- The moving table of a linear slide: it joins guides, ball nut and payload.
- Datum: plane of the guide blocks' tops, at the carriage's middle.
- Four guide blocks, 34 wide, centres 30 mm along and 37.5 across. Each has M4 threads on a 26 mm square. The far pair's outer sides are ground references.
- Nut housing: top 3 mm above datum, 40 wide, from 59.5 to 9.5 mm toward the motor. Two 4 mm dowels stand 5 high at 26.5 toward the motor, 15 to each side. Four M5 threads lie at 16.5 and 36.5 toward the motor, 15 to each side. The ball nut's flange, from 69.5 to 59.5 toward the motor, has its upper flat 2.5 above datum. The housing must shift 0.25 mm sideways to find the screw.
- Base walls: 56.8 to 60 from the middle, 0.5 above datum.
- Fixed cover: 96 wide, edges 12.6 and crown 21 above datum.
- End buffers: 15 mm across, 22.5 to each side, 6.5 above datum, 376.5 mm apart.
- Payload: flat plate over the cover, M5 screws, 5 mm dowels; 65 kg, 2.1 kN peak. M3 flag for switches.
- 600 a year.

The payload plate must pass over a fixed cover, so the table needs a low deck beneath and two wings beside it. It is milled from 6061-T6 plate and anodised black.

- The deck top is 11 mm above the guides, 1.6 below the cover's edges. The wings stand 3 mm outside the cover and rise to 23, so a flat plate clears the crown by 2 mm.
- The length of 120 mm covers the guide blocks and leaves 256.5 mm of travel between the buffers.
- A shoulder reaches 3 mm down beside the far blocks and squares the table to its travel. It runs 1 mm clear of the base's wall.
- Cross slots 4.03 wide and 4.53 long take the housing's dowels. They hold it along the travel and let it shift sideways.
- The outer guide-screw counterbores cut into the 8.5 mm wings. The payload's M5 holes, at 30 and 53 mm from the middle, lie clear of those cuts.

The model, in build123d:

```python
"""Carriage.

x runs from its middle, away from the motor, and +y is the far side. Heights are measured from the base's underside, so the brief's datum lies at z = 58."""

import math
from build123d import *

PITCH = {3: 0.5, 4: 0.7, 5: 0.8, 6: 1.0}
CLEAR = {3: 3.4, 4: 4.5, 5: 5.5, 6: 6.6}
COUNTERBORE = {3: 6, 4: 8, 5: 9.5, 6: 11}
DRILL_PAST = 2
REAM_STOCK = 0.2
DRILL_POINT = 0.3  # height of a 118 degree point, in diameters
LEAD_IN = 0.5  # chamfer at bores
MOUTH = 0.3  # chamfer at small holes
DOWEL_SLIP = 4.03  # hole in the part that is set on a dowel
SEAT_Z = 34  # rails and screw supports stand here
RAIL_Y = 37.5
GUIDE_H = 24
GUIDE_W = 34
GUIDE_SQUARE = 26
GUIDE_HOLES = [(a * GUIDE_SQUARE / 2, b * GUIDE_SQUARE / 2) for a in (-1, 1) for b in (-1, 1)]
GUIDE_SPACING = 60
GUIDES = [(a * GUIDE_SPACING / 2, b * RAIL_Y) for a in (-1, 1) for b in (-1, 1)]
CARRIAGE_L, CARRIAGE_W, WING_T = 120, 119, 8.5
PAD_Z, DECK_Z, WING_Z = SEAT_Z + GUIDE_H, 69, 81
PAD_W, WING_UNDER_Z = 110, 62  # the wings overhang the base's walls
DATUM_Y = RAIL_Y + GUIDE_W / 2  # reference side of the far rail's blocks
DATUM_T, DATUM_H = 1.3, 3  # the shoulder that lies against it squares the carriage to its travel, and runs 1 clear of the wall
WING_Y = (CARRIAGE_W - WING_T) / 2
PAYLOAD_HOLES = [(a * x, b * WING_Y) for b in (-1, 1) for x in (30, 53) for a in (-1, 1)]  # M5
PAYLOAD_DOWELS = [(0, -WING_Y), (0, WING_Y)]
PAYLOAD_TAP, PAYLOAD_DOWEL_D, PAYLOAD_DOWEL_DEEP = 11.5, 5, 8
FLAG_X, FLAG_Z = (-7.5, 7.5), 72.5  # M3, for a switch flag
GUIDE_SCREWS = [(x + u, y + v) for x, y in GUIDES for u, v in GUIDE_HOLES]
GUIDE_SCREW_Z, HOUSING_SCREW_Z = 65, 64  # floors of the counterbores
CHANNEL_W, CHANNEL_Z = 41, 61  # seat of the nut housing, just above the flange's upper flat
HOUSING_X = 0.5 - CARRIAGE_L / 2  # its face lies just behind the carriage's end, which takes the buffers
HOUSING_SCREWS = [(x, y) for x in (23, 43) for y in (-15, 15)]  # M5
HOUSING_DOWELS = [(33, -15), (33, 15)]
HOUSING_FLOAT = 0.25  # each way: its dowels stand in cross slots of the carriage, so that it finds the screw's axis
CROSS_SLOT_L = DOWEL_SLIP + 2 * HOUSING_FLOAT
DOWN = (Align.CENTER, Align.CENTER, Align.MAX)


def top(z, points):
    """Places (x, y) on a face that looks up."""
    return Locations(*[(x, y, z) for x, y in points])


def hole(d, depth, mouth=0):
    Cylinder(d / 2, depth, align=DOWN, mode=Mode.SUBTRACT)
    if mouth:
        lead_in(d, mouth)


def lead_in(d, size=LEAD_IN):
    Cone(d / 2, d / 2 + size, size, align=DOWN, mode=Mode.SUBTRACT)


def drilled(d, depth):
    hole(d, depth)
    with Locations((0, 0, -depth)):
        Cone(0, d / 2, DRILL_POINT * d, align=DOWN, mode=Mode.SUBTRACT)


def tapped(size, depth):
    hole(size, depth)
    drilled(size - PITCH[size], depth + DRILL_PAST)


def reamed(d, depth, past=DRILL_PAST):
    hole(d, depth, MOUTH)
    drilled(round(d) - REAM_STOCK, depth + past)


def counterbored(size, sink, depth, mouth=0):
    hole(COUNTERBORE[size], sink, mouth)
    hole(CLEAR[size], depth)


def both_sides(half):
    """An outline from its half at +y, given from the bottom up."""
    return [*half, *[(-y, z) for y, z in reversed(half)]]


def corners(sketch, points):
    return [v for v in sketch.vertices() if any(math.dist((abs(v.X), v.Y), p) < 1e-3 for p in points)]


with BuildPart() as carriage:
    with BuildSketch(Plane.YZ) as section:
        Polygon(*both_sides([(CHANNEL_W / 2, CHANNEL_Z), (CHANNEL_W / 2, PAD_Z), (PAD_W / 2, PAD_Z), (PAD_W / 2, WING_UNDER_Z), (CARRIAGE_W / 2, WING_UNDER_Z),
                             (CARRIAGE_W / 2, WING_Z), (CARRIAGE_W / 2 - WING_T, WING_Z), (CARRIAGE_W / 2 - WING_T, DECK_Z)]), align=None)
        with Locations((DATUM_Y, WING_UNDER_Z)):  # datum shoulder, with a lead-in
            Rectangle(DATUM_T, WING_UNDER_Z - PAD_Z + DATUM_H, align=(Align.MIN, Align.MAX))
        chamfer(corners(section, [(DATUM_Y, PAD_Z - DATUM_H)]), MOUTH)
    extrude(amount=CARRIAGE_L / 2, both=True)
    with top(WING_Z, GUIDE_SCREWS):  # the outer counterbores scallop the wings
        counterbored(4, WING_Z - GUIDE_SCREW_Z, WING_Z - PAD_Z)
    with top(DECK_Z, [(HOUSING_X + x, y) for x, y in HOUSING_SCREWS]):
        counterbored(5, DECK_Z - HOUSING_SCREW_Z, DECK_Z - CHANNEL_Z)
    with BuildSketch(Plane.XY.offset(CHANNEL_Z)):  # cross slots for the housing's dowels
        with Locations(*[(HOUSING_X + x, y) for x, y in HOUSING_DOWELS]):
            SlotOverall(CROSS_SLOT_L, DOWEL_SLIP, rotation=90)
    extrude(amount=DECK_Z - CHANNEL_Z, mode=Mode.SUBTRACT)
    chamfer(carriage.edges(Select.LAST).group_by(Axis.Z)[0], MOUTH)
    with top(WING_Z, PAYLOAD_HOLES):
        tapped(5, PAYLOAD_TAP)
    with top(WING_Z, PAYLOAD_DOWELS):
        reamed(PAYLOAD_DOWEL_D, PAYLOAD_DOWEL_DEEP)
    with Locations(*[Location((x, s * CARRIAGE_W / 2, FLAG_Z), (-s * 90, 0, 0)) for x in FLAG_X for s in (-1, 1)]):
        hole(3, WING_T)

result = carriage.part
```
